- The upper of two parallel links that raise and lower a load arm. Datum: the rear pin's axis; the front pin is 1,200 mm ahead.
- At each pin the link meets a tubular bearing boss, 82.55 mm outside, lying across it.
- Two tail plates, 63.5 mm apart inside, grip its sides from the rear boss forward to 270 mm. A cylinder pulls on their rear end and balances the arm.
- Three holders for a 28 mm conduit sit on top, each on one M4 screw, at 325, 685 and 1,010 mm.
- Loads at the front pin: 2 kN down, with 13 kN of pull along the link when level and 18 kN at the lowest point. When the arm folds back this becomes up to 12 kN of push. A sideways arm twists the pair with 2 kN·m.
- Painted steelwork, indoors.
- Make 200 a year.

Bending, pull, push and twist all come through one member, so it should be a closed box. A 63.5 × 82.55 mm tube with a 4.76 mm wall fits between the tail plates and is as high as the bosses.

The worst section is where the tail plates end, 930 mm from the front pin. Bending gives 2,000 × 930 / 27,400 = 68 MPa and the level pull 13,000 / 1,240 = 10 MPa, 78 MPa in all. If this link took the whole twist alone, shear would be 46 MPa. S355 leaves ample margin for the welds.

The tube is sawn, then coped at both ends to the bosses' 82.55 mm diameter, so it wraps round them and the weld runs along a close fit. Three M4 holes are tapped through the top wall for the conduit's holders. They also vent the box, which the bosses would otherwise close, during welding and paint curing.

The part in build123d (millimetres):

```python
"""Upper link."""

from collections import namedtuple
from build123d import *

T5 = 4.76
Tube = namedtuple("Tube", "width height wall corner")
BEAM = Tube(63.5, 82.55, T5, 2 * T5)
LINK = 1200
COPE_BACK = 14
BOSS_D = 82.55
LINK_CLIPS = (325, 685, 1010)
CLIP_M = 4


def tube_section(tube, plane):
    with BuildSketch(plane) as sketch:
        RectangleRounded(tube.width, tube.height, tube.corner)
        RectangleRounded(tube.width - 2 * tube.wall, tube.height - 2 * tube.wall, tube.corner - tube.wall, mode=Mode.SUBTRACT)
    return sketch.sketch


STANDING = (Align.CENTER, Align.CENTER, Align.MIN)
holes = LINK_CLIPS
d = CLIP_M

with BuildPart() as piece:
    extrude(tube_section(BEAM, Plane.YZ.offset(COPE_BACK)), amount=LINK - 2 * COPE_BACK)
    with BuildSketch(Plane.XZ):
        with Locations((0, 0), (LINK, 0)):
            Circle(BOSS_D / 2)
    extrude(amount=BEAM.width, both=True, mode=Mode.SUBTRACT)
    for x in holes:
        with Locations((x, 0, 0)):
            Cylinder(d / 2, BEAM.height, align=STANDING, mode=Mode.SUBTRACT)

result = piece.part
```
